From the supply terminal to the upper fixed contact, one conductor has to carry 160 A continuously in board air at 50 °C. On a short circuit, its own current must also help to throw the moving contact arm open. Depths are from the mounting plate, heights from the case's lower end.

- Terminal: M6 screw at height 119. Lug or bar lies on a face at depth 24.5; the nut's face is at depth 22. The case ends at height 130.
- Contact tip: 6 × 7 × 1.25 mm, brazed on at height 96.5, with its back at depth 23.5. The moving arm presses it from behind with about 11 N, and runs from there down to the rotor's axis at height 76.
- Rotor: 25 mm across, axis at depth 21.
- Iron block: 4 mm thick, 9 mm high, depths 26 to 30, centred at height 98. It must sit inside the current's loop.
- The cassette leaves 14.4 mm across and room forward to depth 35.3.

Output is 600,000 a year, three for each breaker.

To push the arm away, current next to it must flow the opposite way. The strap therefore runs down in front of the iron block, turns under it, and climbs behind it to the tip. Current then rises in the strap and falls in the arm, and the two repel.

The lug's face and the nut's face fix the thickness at 2.5 mm. At 14 mm wide the strap carries 160 / (2.5 × 14) = 4.6 A/mm². The pad is 12 mm wide, or 5.3 A/mm² before its 6.4 mm hole.

The loop's legs stand 6.5 mm apart inside, which takes the 4 mm block and leaves 2.5 mm in front of it. The bottom of the loop stays above the rotor, at height 89.

Copper ETP conducts well and bends cold. With one thickness throughout and four bends of 2 mm inside radius, a progressive die makes the whole piece from strip, and no joint lies between terminal and tip. Tumbling takes off the burrs.

CAD program (CadQuery, mm):

```python
"""Line conductor."""

import cadquery as cq

HEIGHT = 130
DEPTH = 70
BAY = 17.5
TOP = HEIGHT - BAY
TERMINAL_Z = 11
TERMINAL_HOLE = 6.4
PAD_FACE, PAD_WIDE, PAD_END, PAD_CORNER = 24.5, 12, 3.5, 1.4
ROTOR = cq.Vector(21, 76)
TIP_T = 1.25
STRAP_T = 2.5
STRAP_R = 2
STRAP_WIDE = 14
LOOP_IN, LOOP_OUT, LOOP_BACK, LOOP_END = 2 * TIP_T + STRAP_T / 2, 12.75, 14.25, 27
PAD_MID, RISER_Z = PAD_FACE - STRAP_T / 2, 109.75

# The strip's centre lines, and its two sides half a thickness away
half = STRAP_T / 2
x_in, x_out = ROTOR.x + LOOP_IN, ROTOR.x + LOOP_OUT
y_back, y_end = ROTOR.y + LOOP_BACK, ROTOR.y + LOOP_END

inner_side = [
    (x_in + half, y_back + half),
    (x_out - half, y_back + half),
    (x_out - half, RISER_Z - half),
    (PAD_MID - half, RISER_Z - half),
]
outer_side = [
    (x_in - half, y_back - half),
    (x_out + half, y_back - half),
    (x_out + half, RISER_Z + half),
    (PAD_MID + half, RISER_Z + half),
]

strap = (
    cq.Workplane("XY")
    .polyline(
        [
            (x_in + half, y_end),
            *inner_side,
            (PAD_MID - half, HEIGHT - PAD_END),
            (PAD_MID + half, HEIGHT - PAD_END),
            *reversed(outer_side),
            (x_in - half, y_end),
        ]
    )
    .close()
    .extrude(STRAP_WIDE / 2, both=True)
)

# The last bend turns the other way, so its inside is on the outer side
inside_bends = [*inner_side[:3], outer_side[3]]
outside_bends = [*outer_side[:3], inner_side[3]]
for corners, radius in ((inside_bends, STRAP_R), (outside_bends, STRAP_R + STRAP_T)):
    for x, y in corners:
        strap = strap.edges(cq.selectors.NearestToPointSelector((x, y, 0))).fillet(radius)

# Narrow the terminal pad on both sides
shoulder = TOP + 1
side_wide = STRAP_WIDE - PAD_WIDE / 2
side_mid = (STRAP_WIDE + PAD_WIDE / 2) / 2
sides = (
    cq.Workplane("YZ")
    .pushPoints([((shoulder + HEIGHT) / 2, s * side_mid) for s in (-1, 1)])
    .rect(HEIGHT - shoulder, side_wide)
    .extrude(DEPTH)
)

result = (
    strap.cut(sides)
    .edges("|X")
    .edges(">Y")
    .chamfer(PAD_CORNER)
    .copyWorkplane(cq.Workplane("YZ", origin=(PAD_FACE, HEIGHT - TERMINAL_Z, 0)))
    .hole(TERMINAL_HOLE)
)
```
